This is the driven axle of a small tracked robot, two in each, so 200 a year. It takes torque from a gear inside the hull to a wheel outside, in mud and rain. It gives 2.25 N m steadily and 5.5 at peak, in both directions, while the belt pulls up to 250 N sideways, 21 mm outboard.

All distances start at the wheel hub's inner face. Outboard, the hub has a 10 mm bore, 34 mm deep, a slot 3.1 wide and 3.7 deep across its face for a cross pin, and an M4 screw through its far end that pulls it home.

Inboard come a 13 mm lip seal from 1 to 5 mm, 10 x 22 x 6 bearings from 5.5 and from 25.5 mm with a 14 mm spacer between them, a 3.5 mm spacer beyond them, both of 10.2 mm bore, and the gear's hub from 35 to 50 mm, with a 9.5 mm bore and a keyway for a 3 mm key. The bearings go on from the gear's end.

Torque enters through the gear's hub and leaves at the wheel, with bending on top, so I keep the shaft solid. Stainless 303 stands mud and turns cleanly. It is 86 mm long.

Diameters step down towards the gear, so the bearings pass over its seat: 10 mm for them, 9.51 for the gear. That is a 0.01 mm press, which keeps reversals from working the key. At peak the key carries 5.5 / 0.00475 = 1,160 N. Its seat is 14 mm long, and a clip groove behind it holds the gear.

A 13 mm collar gives the seal its running face, the outer bearing its shoulder and the wheel hub its stop.

A 3 mm cross hole lies 2 mm outboard of the collar. At peak the pin carries 552 N a side in shear over 7.1 mm², or 78 MPa. Bending across that hole is 250 × 19 mm on a 47.6 mm³ section, about 100 MPa.

The outer end stops 1 mm short of the hub's bore, so its M4 screw really clamps.

CAD program (build123d, mm):

```python
"""Axle. The driven axle is solid. Its bearings pass over the gear's seat.

Z = 0 is its end beside the gear, and Z points outboard; the wheel hub's inner face lies at Z = 53.
Names that end in _Y are distances from the robot's middle plane, from which that face is 153 away.
"""

from math import radians, tan
from build123d import *

PITCH = {2: 0.4, 2.5: 0.45, 3: 0.5, 4: 0.7, 5: 0.8, 8: 1, 12: 1}
EDGE, FINE_EDGE = 0.4, 0.3
TRACK_Y = 174
DISC_T = 12
RING_T = 18
WHEEL_W = 2 * DISC_T + RING_T
WHEEL_Y = (TRACK_Y - WHEEL_W / 2, TRACK_Y + WHEEL_W / 2)
AXLE_D = 10
AXLE_COLLAR_D = 13
AXLE_END_Y = 186
AXLE_BEARING, AXLE_BEARING_Y = (10, 22, 6), (121.5, 141.5)
SEAT_Y = AXLE_BEARING_Y[1] + AXLE_BEARING[2]
AXLE_CLIP, AXLE_TAIL, AXLE_CLIP_AT = (8, 16, 1), 3, 1.8  # the tail stands beyond the gear; the clip's place counts from its end
CROSS_PIN, CROSS_PIN_Y, AXLE_THREAD = (3, 18), 155, 11
KEY = (3, 1.8, 1.4)  # width, depth in the shaft, depth in the hub; at peak torque no flank bears over 90 N/mm2
GEAR_Y = (109.5, 118)
GEAR_HUB_Y = 103
GEAR_BORE = 9.5
GEAR_PRESS = 0.01
GEAR_KEY_L = 14
DOWN = (Align.CENTER, Align.CENTER, Align.MAX)


def drill(d, depth):
    """A flat-bottomed hole down from the current locations."""
    Cylinder(d / 2, depth, align=DOWN, mode=Mode.SUBTRACT)


def blind_thread(d, depth):
    """A tapped hole down from the current locations, drilled two pitches deeper."""
    core, end = (d - PITCH[d]) / 2, depth + 2 * PITCH[d]
    drill(d, depth)
    drill(2 * core, end)
    with Locations((0, 0, -end)):
        Cone(0, core, core / tan(radians(59)), align=DOWN, mode=Mode.SUBTRACT)


def stepped(start, steps, lead=EDGE):
    """The (r, z) outline of a turned piece from its steps (diameter, end), with a lead-in at both ends and at every shoulder high enough for it."""
    points, radii = [], [0, *(d / 2 for d, _ in steps), 0]
    for before, r, after, (_, end) in zip(radii, radii[1:], radii[2:], steps):
        points += [(r - lead, start), (r, start + lead)] if r - before > lead + 0.05 else [(r, start)]
        points += [(r, end - lead), (r - lead, end)] if r - after > lead + 0.05 else [(r, end)]
        start = end
    return points


def turned(outline):
    """Adds the solid of that outline about Z."""
    with BuildSketch(Plane.XZ) as half:
        Polygon((0, outline[0][1]), *outline, (0, outline[-1][1]), align=None)
    revolve(half.sketch, Axis.Z)


AXLE_STEPS = [(AXLE_D - 0.02, AXLE_BEARING_Y[0] - 1), (AXLE_D, SEAT_Y), (AXLE_COLLAR_D, WHEEL_Y[0]), (AXLE_D - 0.03, AXLE_END_Y)]
DRIVE_AXLE_STEPS = [(GEAR_BORE + GEAR_PRESS, GEAR_Y[1] + 0.5), *AXLE_STEPS]
AXLE_Y = (GEAR_HUB_Y - AXLE_TAIL, GEAR_Y[1] - AXLE_TAIL)  # the first is where this axle begins; the second is for an undriven axle and isn't used here
GEAR_KEY_Y = (GEAR_HUB_Y + GEAR_Y[1]) / 2
CLIP_PLAY = 0.05


def from_y(y, steps):
    return [(d, end - y) for d, end in steps]


def groove(core, z, width, outside):
    """Cuts a clip's groove into a shaft along Z."""
    with BuildSketch(Plane.XY.offset(z)) as ring:
        Circle(outside)
        Circle(core / 2, mode=Mode.SUBTRACT)
    extrude(ring.sketch, width, mode=Mode.SUBTRACT)


def key_outline(d, z, length):
    """A key's outline on the floor of its seat, in the +X side of a shaft along Z."""
    width, depth, _ = KEY
    with BuildSketch(Plane((d / 2 - depth, 0, z), (0, 0, 1), (1, 0, 0))) as outline:
        SlotOverall(length, width)
    return outline.sketch


def key_seat(d, z, length):
    extrude(key_outline(d, z, length), d / 2, mode=Mode.SUBTRACT)


def axle_body(y, steps):
    """Adds an axle that begins at y, with its clip's groove, cross hole and end thread."""
    turned(stepped(0, from_y(y, steps), FINE_EDGE))
    groove(AXLE_CLIP[0], AXLE_CLIP_AT, AXLE_CLIP[2] + CLIP_PLAY, AXLE_D)
    with Locations(Location((0, 0, CROSS_PIN_Y - y), (90, 0, 0))):
        Hole(CROSS_PIN[0] / 2)
    with Locations((0, 0, AXLE_END_Y - y)):
        blind_thread(4, AXLE_THREAD)


with BuildPart() as axle:
    axle_body(AXLE_Y[0], DRIVE_AXLE_STEPS)
    key_seat(GEAR_BORE, GEAR_KEY_Y - AXLE_Y[0], GEAR_KEY_L)

result = axle.part
```
